Please take on the front cover of our plastering machine's lifting carriage, 300 a year. Datum: the carriage's centreline and the lower rail's mid-height.

Threads, M5: lower rail, x −280, −64, 133, 241; upper rail, z 182, x −232 to 118 in steps of 87.5. The rails' outer edges are at z −12.7 and 195.

A welded steel control panel covers x −246 to 116, z 8 to 143. Its devices reach back into an electrical box with walls at x −242 and 112, z 13 and 136; the cover seals against the box's gasket. A pedal, 44 wide at x 197 and up to z 65, stays behind when the carriage rises. M16 connectors sit at x ±360, z 46, and 12 mm grommets at ±320, z 27. Keep clear of limit switches outside x ±361 above z 121, and plugs at ±348, z 130 and 160.

Knees, buckets and wet mortar hit it.

Everything the cover meets lies in one plane, so it stays a flat laser-cut sheet with no folds. The control panel is welded to it, which calls for steel. DC01 at 1.9 mm welds cleanly, takes knocks between the rails and is painted.

The window spans x −239 to 109 and z 16.6 to 132. It sits just inside the box's walls, so the sheet backs the gasket all round and the panel's edge lands on solid metal.

The pedal's notch is 58 mm wide, 7 mm clear each side, and ends at z 77. It is open at the bottom because the carriage lifts away from the pedal.

The sides are stepped. They reach ±381 mm round the connectors' 17 mm holes and draw in to ±333 higher up, which leaves the switches and plugs free. Nine 5.5 mm holes take the screws.

CAD program (build123d, mm):

```python
"""Front cover."""

from functools import cache
from build123d import *

T19 = 1.9
INCH = 25.4
CLEAR = {3: 3.4, 4: 4.5, 5: 5.5, 6: 6.6, 8: 9, 10: 11}
GROMMETS = COVER_GROMMET, POST_GROMMET, MAST_GROMMET = (12, 2), (14, 3), (20, 5)  # hole and wall
LOW_RAIL = 230
TOP_RAIL = 412
FRAME_UNDER = LOW_RAIL - INCH / 2
NOTCH, NOTCH_TOP = (168, 226), 307
FLAP_SCREWS = [-232 + 87.5 * k for k in range(5)]
FACE_SCREWS, HASP_X = (-280, 133, 241), -64
SOCKET_AT, LEAD_HOLE = (360, 276), (320, 257)
BOX_X = (-242, 112)
BOX_UNDER = LOW_RAIL + INCH / 2
BOX_TOP = 366
BOX_FLOOR = BOX_UNDER + T19
BOX_MOUTH = (BOX_X[0] + 3, BOX_X[1] - 3), (BOX_FLOOR + 2, BOX_TOP - 4)


def shifted(points, by, sign=1):
    return [(p[0] + sign * by[0], p[1] + sign * by[1], *p[2:]) for p in points]


def seen_from(datum, points):
    return shifted(points, datum, -1)


CUT = Mode.SUBTRACT
SIDE = Plane.YZ
FRONT = Plane.XZ


def outline(points, plane=Plane.XY):
    """A sketch through corners (u, v), rounded where one is (u, v, radius)."""
    with BuildSketch(plane, mode=Mode.PRIVATE) as sketch:
        Polygon(*[p[:2] for p in points], align=None)
        for u, v, radius in (p for p in points if len(p) == 3):
            fillet(sketch.vertices().sort_by_distance((u, v, 0))[0], radius)
    return sketch.sketch


def oblong(u, v, radius=0):
    return [(a, b, radius)[:3 if radius else 2] for a, b in ((u[0], v[0]), (u[1], v[0]), (u[1], v[1]), (u[0], v[1]))]


def square_to(axis, at):
    """The plane square to an axis, in the two other coordinates, and that axis."""
    return {"x": (SIDE.offset(at), (1, 0, 0)), "y": (FRONT.offset(-at), (0, 1, 0)), "z": (Plane.XY.offset(at), (0, 0, 1))}[axis]


def prism(points, axis, span, mode=Mode.ADD):
    plane, way = square_to(axis, min(span))
    extrude(outline(points, plane), abs(span[1] - span[0]), dir=way, mode=mode)


def rounds(d, axis, span, points=((0, 0),), mode=Mode.ADD):
    plane, way = square_to(axis, min(span))
    with BuildSketch(plane, mode=Mode.PRIVATE) as sketch:
        with Locations(*points):
            Circle(d / 2)
    extrude(sketch.sketch, abs(span[1] - span[0]), dir=way, mode=mode)


def holes(d, axis, span, points=((0, 0),)):
    rounds(d, axis, span, points, CUT)


@cache
def make_front_cover():
    with BuildPart() as part:
        edge = [(360, FRAME_UNDER - T19), (360, 238), (381, 238, 2), (381, 292, 2), (359, 292), (359, 345), (333, 345), (333, 421, 2)]
        notch = [(NOTCH[0], edge[0][1]), (NOTCH[0], NOTCH_TOP, 2), (NOTCH[1], NOTCH_TOP, 2), (NOTCH[1], edge[0][1])]
        datum, span = (0, LOW_RAIL), (-T19, 0)
        prism(seen_from(datum, [*edge, *[(-p[0], *p[1:]) for p in reversed(edge)], *notch]), "y", span)
        prism(seen_from(datum, oblong(*BOX_MOUTH, 4)), "y", span, CUT)
        holes(CLEAR[5], "y", span, [(x, TOP_RAIL - LOW_RAIL) for x in FLAP_SCREWS] + [(x, 0) for x in (*FACE_SCREWS, HASP_X)])
        for d, (x, z) in ((17, SOCKET_AT), (COVER_GROMMET[0], LEAD_HOLE)):
            holes(d, "y", span, seen_from(datum, [(x, z), (-x, z)]))
    return part.part


result = make_front_cover()
```
